- Purpose: ties together the two folded halves of a lifting mast, which is slotted down its back and open down its front. Three are spread up its height.
- Datum: the mast's centre line. The side walls are 2 mm steel, 236 mm apart inside.
- At the lowest of the three places, the mast is bolted to the chassis by two M12 bolts a side, 38 and 80 mm ahead of centre. They need something solid to pull on inside the wall. A hard stop brings about 1.2 kN fore and aft here.
- A lifting chain's end fitting passes up the middle, its front face 11 mm ahead of centre.
- Cables run up the front, 114 mm ahead of centre, and must stay free.
- 1,200 a year.

The tie has to cross between chain and cables, and also lie flat on both side walls. A shallow channel does this: a web across the mast, and two legs pointing forward along the walls. It is laser-cut and folded from 6 mm S235, then welded to both halves.

The web's rear face lies 14 mm ahead of centre, 3 mm clear of the chain's end fitting. The legs end at 98 mm, short of the cables. Across the legs it measures 235.8 mm, so it slips between the walls with 0.1 mm a side for welding.

Each leg has two 15 mm holes for the M12 bolts, with room for weld nuts behind them. The 6 mm leg takes the clamping force that a 2 mm wall alone would not spread. The nuts set the size of the holes: M12 weld nuts, DIN 929, have a centring collar of 14.8 mm, which does not enter a 13.5 mm hole. The hole 38 mm ahead of centre ends only 2.5 mm from the start of the bend, less than half the plate's thickness, so folding would pull it oval: it is cut at 10 mm in the blank, and drilled to 15 mm after folding. All three bridges are 60 mm high and share one blank; in the upper two the holes stay empty.

The part in CadQuery (millimetres):

```python
"""Bridge."""

import cadquery as cq

MAST_W = 240
MAST_T = 2
BOLT_X = (-80, -38)
BRIDGE_X = -20
BRIDGE_T = 6
BRIDGE_H = 60
BRIDGE_GAP = 0.1  # at the legs of the welded bridges
NUT_HOLE = 15  # takes the collar of an M12 weld nut; next to the bend it is cut at 10, and drilled after folding

BRIDGE_Y = MAST_W / 2 - MAST_T - BRIDGE_GAP - BRIDGE_T  # inside its legs


def block(x, y, low, high, radius):
    """A block from the open end of the channel to x, with its far upright edges rounded."""
    return (
        cq.Workplane("XY", origin=(-98, 0, low))
        .box(x + 98, 2 * y, high - low, centered=(False, True, False))
        .edges("|Z and >X")
        .fillet(radius)
    )


def bridge(low, high, inside=BRIDGE_Y):
    """A channel across the mast."""
    outer = block(BRIDGE_X + BRIDGE_T, inside + BRIDGE_T, low, high, 8 + BRIDGE_T)
    inner = block(BRIDGE_X, inside, low, high, 8)
    holes = (
        cq.Workplane("XZ")
        .pushPoints([(u, 0) for u in BOLT_X])
        .circle(NUT_HOLE / 2)
        .extrude(MAST_W, both=True)
    )
    return outer.cut(inner).cut(holes)


result = bridge(-BRIDGE_H / 2, BRIDGE_H / 2)
```
